Please design the core of a DN100 butterfly valve's plastic-covered disc, 2,000 a year. It carries all load from operator to rim.

Heights are from the disc's centre. The covering is moulded on and must not slip. It is 20 mm thick at the disc, 51.3 in radius at the rim and 32 across the hubs, with 3 mm of wall. Its sleeves are 21 outside and end at ±60. Bearings of 18 mm bore sit at ±61.2 to ±71.2 and springs of 16.3 start at ±72.2. Above come a 17 mm bore and, from 153 to 168, a 16 mm bearing. The operator's 11 mm square socket runs from 182 to 205, with corners clear to 15.5.

The shut disc takes 9 kN along the pipe, the operator gives 75 N m. The stem must never blow out, and its end must show the disc's position.

The socket fixes the square at 11 mm, so 75 N m shears it with 75,000 / (0.208 × 11³) = 271 MPa. That rules out ordinary 316. Age-hardened 17-4PH takes it, and investment casting gives plate, hubs and stems in one piece with no drive joint.

The journals are ground to 17.97 mm. Half the pressure load, 4.5 kN at the bearing's middle, acts 19.8 mm from the hub's shoulder and bends the journal with 156 MPa. A 2 mm radius eases that corner. Above 71.5 the stem steps down to 15.97 mm to pass springs and neck. The step itself can pass neither, which traps the stem.

The plate is 14 mm thick and tapers to 1.6 mm at radius 47, so the covering stays 3 mm or more. Seven 4 mm holes let the plastic join through the plate and key itself.

The stem ends at 203, 2 mm short of the socket's floor. A groove 2.5 mm wide across its end lies in line with the disc. Centres in both ends serve turning and grinding.

CAD program (build123d, mm):

```python
"""Disc core."""

import functools
import math
from build123d import *

LINING = 3
DISC_T, DISC_FLAT_R = 20, 35
HUB_R = 16
HUB_Z = 43.5
SLEEVE_Z = 60
CORE_R, CORE_EDGE, SHOULDER_Z, SHOULDER_ROUND = 47, 1.6, 46.4, 2
KEY_D, KEY_R, KEYS = 4, 29, 6  # holes that key the skin to the core
STEM_D, STEM_TOP, STEM_CHAMFER = 16, 203, 1
JOURNAL_D, JOURNAL_Z = 18, 71.5  # the upper journal can pass neither springs nor neck, so the stem can't blow out
STEM_R, JOURNAL_R = ((size - 0.03) / 2 for size in (STEM_D, JOURNAL_D))  # ground to f7
SQUARE, SQUARE_L, CORNERS_D = 11, 22, 15
TAPER_L = 1.5  # from the square's corners to the stem: lead-in for the O-ring that is pushed over the stem and seals it above the 16 mm bearing
MARK_W, MARK_DEEP = 2.5, 1  # groove across the stem's end, in line with the disc (EN 593)
CENTRE_D = 5  # 60 degree centres in both ends
DOWN = (Align.CENTER, Align.CENTER, Align.MAX)


def core_casting(stock=0):
    """Plate, hubs and stems in one, with stock on the stems and their shoulders."""
    hub_r, shoulder, top = HUB_R - LINING, SHOULDER_Z + stock, STEM_TOP + stock
    with BuildPart() as casting:
        with BuildSketch(Plane.XZ):
            with Locations((0, HUB_Z)):
                SlotCenterPoint((0, HUB_R), (0, 0), 2 * hub_r)
            with Locations((0, shoulder)):
                Rectangle(2 * HUB_R, STEM_TOP, align=(Align.CENTER, Align.MIN), mode=Mode.SUBTRACT)
                Rectangle(2 * (JOURNAL_R + stock), JOURNAL_Z - SHOULDER_Z, align=(Align.CENTER, Align.MIN))
            split(bisect_by=Plane.YZ)
            fillet(vertices().sort_by_distance((JOURNAL_R + stock, shoulder))[0], SHOULDER_ROUND)
            chamfer(vertices().sort_by_distance((JOURNAL_R, JOURNAL_Z))[0], JOURNAL_R - STEM_R)
            mirror(about=Plane.XZ)
            Polygon((0, SLEEVE_Z), (STEM_R + stock, SLEEVE_Z), (STEM_R + stock, top - SQUARE_L - TAPER_L),
                    (CORNERS_D / 2 + stock, top - SQUARE_L), (CORNERS_D / 2 + stock, top), (0, top), align=None)
            chamfer(vertices().sort_by_distance((STEM_R, top))[0], STEM_CHAMFER)
        revolve(axis=Axis.Z)
        with BuildSketch():
            Polygon((0, 0), (CORE_R, 0), (CORE_R, CORE_EDGE / 2), (DISC_FLAT_R - 1, DISC_T / 2 - LINING), (0, DISC_T / 2 - LINING), align=None)
            mirror(about=Plane.XZ)
        revolve(axis=Axis.Y)
        with Locations(Plane.XZ):
            Hole(KEY_D / 2)
            with PolarLocations(KEY_R, KEYS):
                Hole(KEY_D / 2)
    return casting.part


@functools.cache
def make_disc_core():
    with BuildPart() as core:
        add(core_casting())
        with BuildSketch(Plane.XY.offset(STEM_TOP)):
            Circle(STEM_D)
            Rectangle(SQUARE, SQUARE, mode=Mode.SUBTRACT)
        extrude(amount=-SQUARE_L, mode=Mode.SUBTRACT)
        with Locations((0, 0, STEM_TOP)):
            Box(STEM_D, MARK_W, MARK_DEEP, align=DOWN, mode=Mode.SUBTRACT)
        with Locations(Pos(Z=STEM_TOP), Location((0, 0, -JOURNAL_Z), (180, 0, 0))):
            Cone(0, CENTRE_D / 2, CENTRE_D * math.cos(math.radians(30)), align=DOWN, mode=Mode.SUBTRACT)
    return core.part


result = make_disc_core()
```
